Under the battery of a toy quadcopter goes a floor that also carries a small camera and the hinge of the battery door. Take the battery's underside as height zero and the body's centre as origin: four bosses with 1.1 mm holes stand at 29.4 × 34.4 mm, the battery spans from 15.2 mm behind to 29.8 mm ahead, the door's 2 mm pivots lie 3 mm behind and 1.1 mm down with their ends 28.6 mm apart, and the body leaves a moulding scar up to 0.5 mm high and 3.4 mm across at 4.6 mm ahead, 14.2 mm to the right. The camera case, 30 × 21 mm and 6 g, hangs centred 15 mm ahead and comes off by hand; its sides carry 1 mm ledges, 18 mm ahead, with catching faces 7.8 mm below its top, and the door must stop when it hangs straight down and bear a light push there, on 100,000 craft a year.

The camera has to snap on and off, so the floor needs springy clips in one with the plate: moulded ABS, 0.9 mm thick.

Each clip is 7.8 mm long and about 1 mm thick at its root, and bends up to 0.81 mm over the ledge. That strains it by 1.5 × 1 × 0.81 / 7.8² = 2.0%, acceptable for short, rare bending. A window above each barb lets the mould form its catching face without a slide; its sides lean 3° where the steel shuts. Four stiff fences stand about 0.1 mm from the case and take side pushes off the clips.

At the rear, the pivots lie in notches open upward, so the door drops in before the floor is screwed on. A 1.2 mm sill between them stops the door at 90°. Two ribs, 2.65 mm deep below the plate, carry a push on the door to all four screws. A 0.6 mm dimple clears the scar.

CAD program (build123d, mm):

```python
"""Bay floor."""

import math
from build123d import *

WALL = 0.9
DRAFT, SHUT_LEAN = 1, 3  # SHUT_LEAN: of faces beside which the mould's halves shut on each other
GATE_ROOM = 0.6  # left free over the scar of a gate
LEAD_IN = 0.3
PLAY = 0.15  # a side, between mouldings
CLEAR_D = 1.6
BOSS_D = 3
BAY_W = 26.2
BAY_FRONT = 30
BAY_WALL = 1
BAY_VENT_X = 4
FLOOR_VENT, FLOOR_VENT_PITCH, FLOOR_W, FLOOR_RIB = (25, 4.6), 6.2, 30.2, 1.3
DOOR_X = -3
DOOR_T = 1.1
PIVOT_D = 2
PIVOT_L = 1.2
FLOOR_EDGE, SILL, SILL_T = DOOR_X + DOOR_T + 0.25, -2 * DOOR_T - PLAY, 1.2
FEED_POST = (BAY_VENT_X + 0.6, -14.2)
FEED_D = 3.4
POSTS = (29.4, 34.4)  # pitch along x and y
CAMERA = (30, 21)
CAMERA_HALF = 5.4
CAMERA_X = 15
HOOK_X, HOOK_W, HOOK_BARB = 3, 6, 0.8  # HOOK_W at the barb
LEDGE_OUT = 1
LEDGE_H = 2.4
FENCE_X, FENCE_T, FENCE_H = 10.5, 1.2, 4.6
HOOK_Y, HOOK_CATCH = CAMERA[1] / 2 + LEDGE_OUT + 0.1, -WALL - CAMERA_HALF - LEDGE_H - 0.02
ABOVE = (Align.CENTER, Align.CENTER, Align.MIN)


def tan(degrees):
    return math.tan(math.radians(degrees))


def pin(d, z0, z1, mode=Mode.SUBTRACT):
    """A straight hole or peg on the current locations."""
    with Locations((0, 0, min(z0, z1))):
        return Cylinder(d / 2, abs(z1 - z0), align=ABOVE, mode=mode)


def slab(length, width, z0, z1, mode=Mode.ADD):
    """A straight block on the current locations."""
    with Locations((0, 0, min(z0, z1))):
        return Box(length, width, abs(z1 - z0), align=ABOVE, mode=mode)


def drafted(length, width, tip, root):
    """A drafted block: length by width at the height tip, growing toward root."""
    grow = 2 * abs(root - tip) * tan(DRAFT)
    return Solid.make_loft([Wire.make_rect(length, width, Plane.XY.offset(tip)), Wire.make_rect(length + grow, width + grow, Plane.XY.offset(root))], ruled=True)


def shut_wedge(plane, width, z, way, span):
    """A wedge across a plane, between the two heights of span: width wide at the height z, it opens upward (way 1) or downward (-1) by SHUT_LEAN a side."""
    with BuildPart() as wedge:
        with BuildSketch(plane):
            right = [(width / 2 + way * (level - z) * tan(SHUT_LEAN), level) for level in sorted(span)]
            Polygon(*right, *[(-across, level) for across, level in right[::-1]], align=None)
        extrude(amount=2 * BAY_FRONT, both=True)
    return wedge.part


def hook_window():
    """The way from a camera clip's barb up through the bay floor; it opens upward, as the clip's sides do."""
    barb, rise = HOOK_Y - HOOK_BARB - 0.1, -WALL / 2 - HOOK_CATCH
    with BuildPart() as window:
        with BuildSketch(Plane.YZ):
            Polygon((barb, HOOK_CATCH), (HOOK_Y, HOOK_CATCH), (HOOK_Y + 0.1, -WALL / 2), (HOOK_Y + 0.1 + 0.1 * WALL / rise, WALL / 2), (barb - (rise + WALL) * tan(SHUT_LEAN), WALL / 2), align=None)
        extrude(amount=HOOK_W, both=True)
        add(shut_wedge(Plane.XZ, HOOK_W, HOOK_CATCH, 1, (2 * HOOK_CATCH, WALL)), mode=Mode.INTERSECT)
    return window.part


front, rear, ear, deep = BAY_FRONT + BAY_WALL, -POSTS[0] / 2, BOSS_D + 1.2, SILL - SILL_T
window = hook_window()
with BuildPart() as hook:
    with BuildSketch(Plane.YZ):
        Polygon((HOOK_Y + 0.1, -WALL / 2), (HOOK_Y, HOOK_CATCH), (HOOK_Y - HOOK_BARB - 0.1, HOOK_CATCH), (HOOK_Y - HOOK_BARB - 0.1, HOOK_CATCH - 0.5), (HOOK_Y + 0.3, HOOK_CATCH - 2.2),
                (HOOK_Y + WALL, HOOK_CATCH - 2.2), (HOOK_Y + WALL + 0.2, -WALL / 2), align=None)
    extrude(amount=HOOK_W, both=True)
    add(shut_wedge(Plane.XZ, HOOK_W, HOOK_CATCH, 1, (2 * HOOK_CATCH, WALL)), mode=Mode.INTERSECT)
with BuildPart() as fence:
    inner, outer = CAMERA[1] / 2 + 0.1, (FLOOR_W - FLOOR_RIB) / 2
    with BuildSketch(Plane.YZ):
        Polygon((inner - 0.07, -WALL), (inner, 0.6 - WALL - FENCE_H), (inner + 0.4, -WALL - FENCE_H), (inner + 1.6, -WALL - FENCE_H), (outer, deep), (outer, -WALL), align=None)
    extrude(amount=FENCE_T, both=True)
    add(drafted(FENCE_T, 2 * FLOOR_W, -WALL - FENCE_H, 0), mode=Mode.INTERSECT)
with BuildPart() as floor:
    with BuildSketch():
        with Locations(((front + rear) / 2, 0)):
            RectangleRounded(front - rear, FLOOR_W, 0.4)
        with GridLocations(POSTS[0], 0, 2, 1):
            SlotCenterToCenter(POSTS[1], ear, rotation=90)
        with GridLocations(*POSTS, 2, 2):
            Circle(CLEAR_D / 2, mode=Mode.SUBTRACT)
        with Locations((CAMERA_X, 0)):  # slots that save weight
            with GridLocations(0, FLOOR_VENT_PITCH, 1, 3):
                SlotOverall(*FLOOR_VENT, mode=Mode.SUBTRACT)
    extrude(amount=-WALL)
    with Locations(((front + rear) / 2, 0)):  # ribs carry a hand's push on the open door to all four screws
        with GridLocations(0, FLOOR_W - FLOOR_RIB, 1, 2):
            slab(front - rear - 1, FLOOR_RIB, 0, deep)
    with Locations((DOOR_X, 0)):  # bearings of the pivots, and between them the sill that is the door's stop
        slab(2 * (FLOOR_EDGE + WALL - DOOR_X), BAY_W + 2 * (PIVOT_L + PLAY + WALL), 0, deep)
        with Locations((-BAY_W / 2, 0)):
            slab(BAY_W, BAY_W, 0, deep, Mode.SUBTRACT)
        slab(2 * (FLOOR_EDGE - DOOR_X), BAY_W, 0, SILL, Mode.SUBTRACT)
        slab(PIVOT_D + 2 * PLAY, BAY_W + 2 * (PIVOT_L + PLAY), 0, -DOOR_T - PIVOT_D / 2 - PLAY, Mode.SUBTRACT)
    with Locations(FEED_POST):  # a dimple covers the scar of the lower shell's sprue
        pin(FEED_D + 1 + 2 * WALL, 0, -WALL - GATE_ROOM, Mode.ADD)
        pin(FEED_D + 1, 0, -GATE_ROOM)
    with BuildSketch(Plane.XZ):  # lead-in for the cell
        Polygon((FLOOR_EDGE, 0), (FLOOR_EDGE, -LEAD_IN), (FLOOR_EDGE + 2 * LEAD_IN, 0), align=None)
    extrude(amount=BAY_W / 2, both=True, mode=Mode.SUBTRACT)
    with Locations((CAMERA_X + HOOK_X, 0)):  # clips of the camera, with a window over each barb
        with PolarLocations(0, 2):
            add(hook.part)
            add(window, mode=Mode.SUBTRACT)
    with Locations((CAMERA_X - FENCE_X, 0), (CAMERA_X + FENCE_X, 0)):  # stiff fences take a side push off the clips
        with PolarLocations(0, 2):
            add(fence.part)

result = floor.part
```
